Thirty-six fins in a row cool a 180 W processor, about 5 W each. Fifteen of them are this one, so 450,000 a year.

Measure from the fin's front edge and from the top of the aluminium plate it stands on. Four 6 mm copper pipes run along the row and pass through each fin at right angles, at 9.5, 22, 40.5 and 52 mm back and at heights of 49, 36, 49 and 36. Heat comes from the pipes and from the plate, and both must be solderable to the fin with paste at 170 °C. The next fin stands 1.75 mm away. Air blows in at the front at about 4 m/s and must not escape upwards before the rear edge. Two bracket tabs bear on the front edges near the top.

Clamping springs start 60.5 mm back, and the chassis allows 60 mm of height. The row has to hold together as a block before it is soldered.

At 450,000 a year this is a progressive-die part: 1050-H14 aluminium, which conducts well and draws easily, 0.4 mm thick and nickel plated for the solder. That leaves 1.35 mm of each 1.75 mm pitch open to the air.

The fin is 60 long and 59 high. Flanges at top and bottom reach to the next fin. The lower one gives the solder a foot on the plate, and the upper one closes the channel's roof.

Each pipe hole is 6.2 mm, 0.1 clear all round, with a collar standing 0.9 mm off the sheet to lengthen the joint. It stops 0.45 mm short of the next fin. A 1.8 mm slot above each hole cuts through the collar, so paste laid in it rests on the pipe and flows round it.

Four T-shaped tongues, two on each flange, hook behind the next fin's bends and hold the block together until it is soldered.

The model, in CadQuery:

```python
"""Short fin. The origin is level with the top of the aluminium plate, 10.5 mm behind the fin's front edge; the next fin stands towards -X."""

import cadquery as cq

PIPE_TOPS = [(-1, 49), (11.5, 36), (30, 49), (41.5, 36)]  # y and height of the pipes
FIN_T = 0.4
FIN_PITCH = 1.75
FIN_H = 59
FIN_FRONT, FIN_REAR = -10.5, 49.5
FIN_BEND = 2 * FIN_T
LOCK_Y, LOCK_W, LOCK_NECK, LOCK_HEAD, LOCK_PLAY = [-7, 45.5], 3, 1.6, 0.5, 0.03  # each T-shaped tongue hooks behind the next fin's bend
FIN_HOLE, FIN_COLLAR = 6.2, 0.9
PASTE_W, PASTE_TO = 1.8, 5.5  # a slot through each collar, in which the solder paste lies on the pipe


def lock_boxes(x, level, length, width, height):
    """A box at each lock, from x towards the plate, centred on the flange's level."""
    return (
        cq.Workplane(origin=(x, 0, level))
        .pushPoints([(0, y) for y in LOCK_Y])
        .box(length, width, height, centered=(False, True, True))
    )


mid = FIN_T / 2

# plate and flanges, bent at an inside radius of one thickness
inside = (
    cq.Workplane(origin=(-FIN_PITCH, FIN_FRONT, FIN_T))
    .box(FIN_PITCH - FIN_T, FIN_REAR - FIN_FRONT, FIN_H - 2 * FIN_T, centered=False)
    .edges("|Y and >X")
    .fillet(FIN_T)
)
fin = (
    cq.Workplane(origin=(-FIN_PITCH, FIN_FRONT, 0))
    .box(FIN_PITCH, FIN_REAR - FIN_FRONT, FIN_H, centered=False)
    .edges("|Y and >X")
    .fillet(FIN_BEND)
    .cut(inside)
)

neck = FIN_BEND + LOCK_PLAY
head = LOCK_HEAD - 2 * LOCK_PLAY
for level in (mid, FIN_H - mid):
    # window
    fin = fin.cut(lock_boxes(-FIN_BEND, level, FIN_BEND, LOCK_NECK, 2 * FIN_BEND - FIN_T))
    fin = fin.cut(lock_boxes(-FIN_BEND - LOCK_HEAD, level, LOCK_HEAD, LOCK_W, FIN_T))
    # tongue
    fin = fin.union(lock_boxes(-FIN_PITCH - neck, level, neck, LOCK_NECK - 2 * LOCK_PLAY, FIN_T))
    fin = fin.union(lock_boxes(-FIN_PITCH - neck - head, level, head, LOCK_W - 2 * LOCK_PLAY, FIN_T))

collars = (
    cq.Workplane("YZ")
    .pushPoints(PIPE_TOPS)
    .circle((FIN_HOLE + FIN_T) / 2)
    .extrude(-FIN_T - FIN_COLLAR)
)
holes = cq.Workplane("YZ").pushPoints(PIPE_TOPS).circle(FIN_HOLE / 2).extrude(-FIN_PITCH)
paste_slots = (
    cq.Workplane("YZ")
    .pushPoints([(y, z + PASTE_TO / 2) for y, z in PIPE_TOPS])
    .slot2D(PASTE_TO + PASTE_W, PASTE_W, 90)
    .extrude(-FIN_PITCH)
)

result = fin.union(collars).cut(holes).cut(paste_slots)
```
